One movable surface on each tail panel steers a drone in pitch and yaw; this is the left one. It fills a bay 295 mm long, behind 65% of a symmetrical 12% section whose chord falls from 197 to 181 mm. The hinge line lies 1.4 mm under the upper skin, and toward the upper end it runs aft by 4.1 degrees from square with the bay's ends. Along it from the lower end, nylon hinges sit at 36, 150 and 264 mm, with leaves 12 mm long, 11 wide and 0.8 thick, and knuckles 2 mm in diameter. The surface must swing 33 degrees down and 25 up.

A control horn with a tab 10 mm long and 1 thick enters the lower skin by 3 mm, at 18 mm along and 18 mm behind the hinge. Its pushrod can pull with 25 N, while air in cruise asks about 0.10 N m. The surface sits at the far end of the aircraft, so its mass needs ballast. Five a year, used outdoors.

The swing sets the nose. Below the hinge it is bevelled by 36 degrees, 3 more than the downward travel. Above the hinge there is only 1.4 mm of depth, so a 0.8 mm gap to the fixed panel is enough for 25 degrees up. At each end, 1.2 mm keeps the surface from rubbing in its bay.

For lightness it is a closed hollow box in ASA with 0.4 mm skins, 0.9 mm end ribs and a nose wall of 0.6 mm along the chord, which is 0.49 mm square through the bevel. It prints standing on its lower end. A closed section this shape resists twist well, which matters because the horn drives it near one end only.

The pushrod's 25 N is more than I trust to a single-bead skin. A rib behind the skin therefore surrounds the horn's slot, and rises from a 45 degree gable so that it needs no support. The hinges get slotted pads of the same kind. A 2 mm vent in the lower end lets warm air out of the closed box.

The model, in FreeCAD:

```python
"""Ruddervator left.

The functions draw the right one, which is mirrored at the end. In the result the bay's lower end is at x = -55 and its upper end at x = -350;
y runs aft and z toward the upper skin. The hinge line's lower end is at y = 823.8, z = 5.6.
"""

import math
import FreeCAD as App
import Part
from FreeCAD import Vector

PLAY = 0.2  # printed bores and sockets over what is bonded in them
BLUNT = 0.2  # off corners that are sharper than a bead
RIB = 0.9  # end ribs of the printed segments: five layers
STATIONS = (0, 1.25, 2.5, 5, 10, 20, 30, 40, 50, 60, 70, 80, 90, 95, 100)
NACA_HALF = (0, 1.89, 2.61, 3.55, 4.68, 5.73, 6.0, 5.77, 5.25, 4.5, 3.59, 2.53, 1.34, 0.69, 0)
NACA0012 = (NACA_HALF, tuple(-h for h in NACA_HALF))
TRAILING_EDGE = 0.8  # blunt
UPPER, LOWER = 0, 1
BOOM_X = 285
TAIL_SKIN = 0.4
TAIL_SLOPE = 45
TAIL_SWING, TAIL_TRIM = 25, 8  # the broad ruddervators cruise so far down
TAIL_SPAN = BOOM_X / math.cos(math.radians(TAIL_SLOPE))
ROOT_RIB = (690, -3.5, 200, -1)  # y, z, chord, incidence
TIP_RIB = (733, -3.1, 178, -1)
FLAP = (55, 350)
HINGE_LINE = 65  # per cent of the chord
HINGES = (36, 150, 264)
HORN = 18
HINGE_DEPTH, HINGE_GAP, END_GAP, HINGE_WEB = 1.4, 0.8, 1.2, 0.6
LEAF_WIDTH = 11
LEAF_LENGTH = 12
LEAF_T = 0.8
KNUCKLE_D = 2
LINK_X = 18  # the plane of servo arm and horn
HORN_T = 1
HORN_TAB = 10
HORN_ROOT = 3
FAR = 2000  # for cuts through everything


def frame(origin, x_dir, z_dir):
    return App.Placement(origin, App.Rotation(x_dir, z_dir.cross(x_dir), z_dir, "ZXY"))


def block(xs, ys, zs, on=App.Placement()):
    """A box between limits, measured in a frame."""
    sizes = [b - a for a, b in (xs, ys, zs)]
    box = Part.makeBox(*sizes, Vector(xs[0], ys[0], zs[0]))
    return box.transformed(on.toMatrix())


def prism(points, way, on):
    """A polygon extruded along a vector, both measured in a frame."""
    face = Part.Face(Part.makePolygon(points + points[:1]))
    return face.extrude(way).transformed(on.toMatrix())


def blunt(part):
    """Takes the point off the sharp corner that stands out farthest forward."""
    front = min(v.Y for v in part.Vertexes)
    return part.cut(block((-FAR, FAR), (front - 1, front + BLUNT), (-FAR, FAR)))


def rib_point(rib, percent, side):
    y, z, chord, incidence = rib
    k = next((i for i, station in enumerate(STATIONS) if station > percent), len(STATIONS) - 1)
    low, high = NACA0012[side][k - 1:k + 1]
    ordinate = low + (high - low) * (percent - STATIONS[k - 1]) / (STATIONS[k] - STATIONS[k - 1])
    height = (ordinate * chord + (0.5 - side) * TRAILING_EDGE * percent) / 100
    turn = App.Rotation(Vector(1, 0, 0), -incidence)
    return Vector(0, y, z) + turn.multVec(Vector(0, percent * chord / 100, height))


def surface(x, percent, side):
    root, tip = rib_point(ROOT_RIB, percent, side), rib_point(TIP_RIB, percent, side)
    return root + (tip - root) * (x / TAIL_SPAN) + Vector(x, 0, 0)


def camber(x, percent):
    return (surface(x, percent, UPPER) + surface(x, percent, LOWER)) * 0.5


def aerofoil(x, wall=0):
    """The section at x, or its inside behind a wall."""
    ring = [(p, UPPER) for p in STATIONS[::-1]] + [(p, LOWER) for p in STATIONS[1:]]
    points = [surface(x, percent, side) for percent, side in ring]
    points[0].y = points[-1].y  # the trailing edge is upright
    knots = [math.sqrt(percent) * (side - 0.5) for percent, side in ring]
    if wall:
        inner = []
        for a, b, c in zip(points, points[1:], points[2:]):
            along = (c - a).normalize()
            inner.append(b + Vector(0, -along.z, along.y) * wall)
        points = inner
        knots = knots[1:-1]
    curve = Part.BSplineCurve()
    curve.interpolate(Points=points, Parameters=knots)
    return Part.Wire([curve.toShape(), Part.makeLine(points[-1], points[0])])


def skin(x0, x1, wall=0):
    return Part.makeLoft([aerofoil(x0, wall), aerofoil(x1, wall)], True, True)


def hinge_plane():
    """x is the hinge line, from the segment's root; y runs aft along the upper skin."""
    root, tip = [surface(x, HINGE_LINE, UPPER) - Vector(0, 0, HINGE_DEPTH) for x in FLAP]
    middle = sum(FLAP) / 2
    aft = surface(middle, HINGE_LINE + 5, UPPER) - surface(middle, HINGE_LINE - 5, UPPER)
    return frame(root, tip - root, (tip - root).cross(aft))


def horn_plane(hinge):
    """A plane on the lower skin behind the hinge, in line with the linkage, that spans the horn's tab."""
    body = skin(*FLAP)
    feet = []
    for y in (HORN - HORN_TAB / 2, HORN + HORN_TAB / 2):
        ray = Part.makeLine(hinge.multVec(Vector(LINK_X, y, -50)), hinge.multVec(Vector(LINK_X, y, 50)))
        feet.append(min(body.common(ray).Vertexes, key=lambda v: v.Z).Point)
    a, b = feet
    x_dir = hinge.Rotation.multVec(Vector(1, 0, 0))
    return frame((a + b) * 0.5, x_dir, x_dir.cross(b - a))


def hinge_pads(hinge):
    """Pads for the hinges' leaves under the upper skin, behind the hinge line."""
    half = LEAF_WIDTH / 2 + 0.8
    pads = []
    for x in HINGES:
        pad = [Vector(x - half, 0, -1.1), Vector(x + half, 0, -1.1), Vector(x + half + 4, 0, 2.9), Vector(x - half - 4, 0, 2.9)]
        pads.append(prism(pad, Vector(0, LEAF_LENGTH + 1, 0), hinge))
    return pads


def hinge_slots(hinge):
    half, reach = (LEAF_WIDTH + PLAY) / 2, LEAF_LENGTH + PLAY
    slots = []
    for x in HINGES:
        slots.append(block((x - half, x + half), (-reach, reach), (-(LEAF_T + PLAY) / 2, (LEAF_T + PLAY) / 2), hinge))
        slots.append(block((x - half, x + half), (-KNUCKLE_D / 2 - PLAY, KNUCKLE_D / 2 + PLAY), (-KNUCKLE_D / 2 - PLAY, 4), hinge))
    return slots


def make_ruddervator_right():
    """A hollow control surface, hinged at its upper skin. Its nose is bevelled 3 degrees past the full swing."""
    root, tip = FLAP
    hinge = hinge_plane()
    horn = horn_plane(hinge)
    lean = 30 * math.tan(math.radians(TAIL_TRIM + TAIL_SWING + 3))

    def nose(y):
        corners = [(y, 20), (y, 0), (y + lean, -30), (-200, -60), (-200, 20)]
        return prism([Vector(-FAR, v, w) for v, w in corners], Vector(2 * FAR, 0, 0), hinge)

    room = skin(root + END_GAP + RIB, tip - END_GAP - RIB, TAIL_SKIN)
    room = room.cut(nose(HINGE_GAP / 2 + max(HINGE_WEB, TAIL_SKIN)))
    for pad in hinge_pads(hinge):
        room = room.cut(pad)
    gable = [(2.2, -9), (2.2, 9), (-11.2, 9), (-2.2, 0), (-11.2, -9)]
    gable = [Vector(x, HORN_TAB / 2 + 2, HORN_ROOT + 1 + z) for x, z in gable]
    room = room.cut(prism(gable, Vector(0, -30, 0), horn))  # the horn's rib, on a gable

    piece = skin(root + END_GAP, tip - END_GAP).cut(nose(HINGE_GAP / 2))
    piece = blunt(piece)
    piece = piece.cut(room)
    for slot in hinge_slots(hinge):
        piece = piece.cut(slot)
    half_t, half_tab = (HORN_T + PLAY) / 2, (HORN_TAB + PLAY) / 2
    piece = piece.cut(block((-half_t, half_t), (-half_tab, half_tab), (-2, HORN_ROOT), horn))
    vent = Part.makeCylinder(1, END_GAP + RIB + 1, camber(root, HINGE_LINE + 7), Vector(1, 0, 0))
    return piece.cut(vent).removeSplitter()


part = make_ruddervator_right()

result = part.mirror(Vector(0, 0, 0), Vector(1, 0, 0))
Part.show(result)
```
